Between gear and motor in the large joints we need one piece that carries the rear shaft bearing and keeps the gear's grease out of the motor.

Datum: the gear's rear face is z 0, with z toward the motor. The gear is Ø110 and sits in a housing bore of Ø110.02, whose shoulder is at z 3; twelve M4 screws on a 102 mm circle clamp everything against that shoulder and pass up to 277 N m by friction.

The bearing is 25 × 37 × 7, thin-ringed, from z −5.5 to 1.5, and the shaft pushes it lightly toward the motor. The shaft seal is 25 × 32 × 4. Coil ends start at z 4.2 outside radius 36; the rotor's carrier starts at z 6.7. The shaft with its rotor weighs about 0.85 kg and turns at 3,030 rpm. We build 9,000 a year.

Bearing, seal and gear must share one axis, so this is a turned part with its seats bored together. Aluminium 6061 is enough: the rotor's weight is under 10 N, and the 277 N m only passes through clamped faces.

A 3 mm disc fills the space between gear and shoulder and is centred in the bore at Ø109.98. Twelve 4.5 mm holes let the screws through. A Ø42 hub runs from z −5.5 to 6.3: it reaches into the gear for the bearing and toward the motor for the seal, and ends 0.4 mm before the rotor's carrier.

The bearing's seat is Ø37.02, a bonding fit. Pressing would squeeze the thin outer ring and take up the bearing's own play. Around it the hub keeps 2.5 mm of wall. A lip 0.8 mm thick between bearing and seal takes the shaft's push and gives both a stop. The disc stays 1.2 mm clear of the coils.

The model, in CadQuery:

```python
"""Large bearing shield. z is counted from the joint's own origin: the gear's rear face, z 0 in the brief, lies at z -32 here."""

import math
import cadquery as cq

EDGE = 0.3  # lead-in on turned corners
GEAR_PLAY = 0.01
BEARING_PLAY = 0.012  # a side: pressed in, the thin outer rings would close the bearings' own play, so the rear one is bonded
CLEAR = {2: 2.4, 3: 3.4, 4: 4.5, 5: 5.5, 6: 6.6}


class Large:
    """Base, shoulder and elbow."""
    screw, screw_r = 4, 51  # coupling
    gear_r = 55  # size 25 hat-type unit
    gear_z, shield_t = -32, 3
    gear_screws = 12
    bearing_d, bearing_w, seal_d, seal_w = 37, 7, 32, 4


def polar(r, degrees, across=0):
    """The point at radius r and that angle, moved sideways by across."""
    c, s = math.cos(math.radians(degrees)), math.sin(math.radians(degrees))
    return r * c - across * s, r * s + across * c


def angles(count):
    """An even pattern that straddles the x axis."""
    return [(k + 0.5) * 360 / count for k in range(count)]


def circle_of(r, count):
    return [polar(r, a) for a in angles(count)]


def broken(points, size=EDGE):
    """A turned profile (r, z) with a lead-in on each square outer corner."""
    corners = [cq.Vector(*p) for p in points]
    sense = sum(a.cross(b).z for a, b in zip(corners, corners[1:] + corners[:1]))
    result = []
    for a, b, c in zip(corners[-1:] + corners[:-1], corners, corners[1:] + corners[:1]):
        come, go = b - a, c - b
        square = come.normalized().cross(go.normalized()).z * math.copysign(1, sense) > 0.95
        if square and b.x > 0 and min(come.Length, go.Length) > 2.5 * size:
            result += [b - come.normalized() * size, b + go.normalized() * size]
        else:
            result.append(b)
    return [(p.x, p.y) for p in result]


def shoulder_z(j):
    return j.gear_z + j.shield_t


def hub_r(j):
    return j.bearing_d / 2 + 3


def rear_bearing_z(j):
    return shoulder_z(j) - 1.5 - j.bearing_w


def seal_z(j):
    return shoulder_z(j) - 0.7


def shield_profile(j):
    low, seat, high, hub = rear_bearing_z(j), rear_bearing_z(j) + j.bearing_w, seal_z(j) + j.seal_w, hub_r(j) - 0.5
    bore = j.bearing_d / 2 + BEARING_PLAY
    return broken([(bore, low), (hub, low), (hub, j.gear_z), (j.gear_r - GEAR_PLAY, j.gear_z), (j.gear_r - GEAR_PLAY, shoulder_z(j)), (hub, shoulder_z(j)), (hub, high),
                   (j.seal_d / 2, high), (j.seal_d / 2, seal_z(j)), (j.seal_d / 2 - 0.7, seal_z(j)), (j.seal_d / 2 - 0.7, seat), (bore, seat)])


profile = shield_profile(Large)
j = Large

result = (
    cq.Workplane("XZ")
    .polyline(profile)
    .close()
    .revolve(360, (0, 0, 0), (0, 1, 0))
    .copyWorkplane(cq.Workplane("XY", origin=(0, 0, shoulder_z(j))))
    .pushPoints(circle_of(j.screw_r, j.gear_screws))
    .hole(CLEAR[j.screw])
)
```
